Half a lift's load hangs on this piece. It links a fixed key on the load to an endless roller chain, and must drop if the chain goes slack, to release a safety pawl. 300 a year.

From the key's centre, "front" being toward the chain:
- Key: 16 wide, 60 high. The taut chain pulls your piece up against its underside.
- Chain: 25.4 pitch, 16 mm rollers, 17 between inner plates, plates 21 wide. It runs upright, 32.1 in front, and is backed so that it can't move away.
- Side guides: 17 apart.
- Pawl's pin: 12 across, axis 11 in front and 86 up. It must rest on your piece, and needs to fall 16.
- Proximity switch: 18 across, 43 behind, looking down from 18 below centre. It must see steel 4 mm away while the chain is taut.

Peak load 10 kN.

The piece grips the chain, slides on a key and signals slack, all in one plane, so it is one flat profile. I cut it by laser from 15 mm plate, which enters the chain with 2 mm to spare.

Three teeth at 25.4 pitch stand in the 9.4 gaps between rollers; their tips taper to 6 to find their way in. A laser's cut in 15 mm plate can stray by 0.3, so if the teeth were as wide as their gaps, many combs wouldn't enter the chain. I make them 8.8 wide, which leaves 0.3 at each side.

A worn chain may load one tooth alone: 10,000 × 11 mm over 15 × 8.8² / 6 gives about 570 MPa. S355 would yield, so I use wear steel of 450 HB, which yields above 1,000 and also resists the rollers.

The slot is 16.8 × 88, so the comb can fall 28 on its 60 key, more than the pin's 16. Below it 16 mm of steel bears on the key: 10,000 / (16 × 15) = 42 MPa.

The top edge lies 80 up, under the pin. A toe reaches 55 back with its top 22 below centre, 4 from the switch, and drops away from it.

The part in CadQuery (millimetres):

```python
"""Catch comb. Three teeth stand between a lift chain's rollers. The taut chain draws it up against its key, and with it the pawl's feeler."""

from math import pi, sin
import cadquery as cq

CHAIN_16B = (25.4, 15, 133, 16, 16, 21, 36, 80, 32, 40)
LIFT_X = -260
COMB_X = -289
COMB_KEY = (16, 60)
COMB_TOE = (55, -22)
FEELER = (122, 86)
FEELER_D = 12
COMB_SLOT = 28
TOOTH_PLAY = 0.3  # at each side of a tooth, for the tolerance of laser-cut plate
END_T = 15


def pitch_radius(chain):
    return chain[0] / sin(pi / chain[1]) / 2


pitch, _, tip_d, _, roller, height = CHAIN_16B[:6]
half, top, (w, h), (toe_x, toe_z) = (pitch - roller) / 2 - TOOTH_PLAY, FEELER[1] - FEELER_D / 2, COMB_KEY, COMB_TOE
root, tip = LIFT_X - pitch_radius(CHAIN_16B) + height / 2 + 0.5 - COMB_X, LIFT_X - tip_d / 2 - COMB_X
teeth = [(x, k * pitch + z) for k in (1, 0, -1) for x, z in ((root, half), (tip + 4, half), (tip, 3), (tip, -3), (tip + 4, -half), (root, -half))]

comb = (
    cq.Workplane("XZ")
    .polyline([(toe_x, -46), (toe_x, toe_z), (20, toe_z), (20, top), (root, top), *teeth, (root, -46)])
    .close()
    .extrude(END_T / 2, both=True)
)
for x, z, r in ((toe_x, -46, 5), (toe_x, toe_z, 3), (20, toe_z, 5), (20, top, 3)):
    comb = comb.edges(cq.selectors.NearestToPointSelector((x, 0, z))).fillet(r)

slot = cq.Workplane("XY").box(w + 2 * 0.4, 2 * END_T, h + COMB_SLOT).translate((0, 0, COMB_SLOT / 2))

result = comb.cut(slot)
```
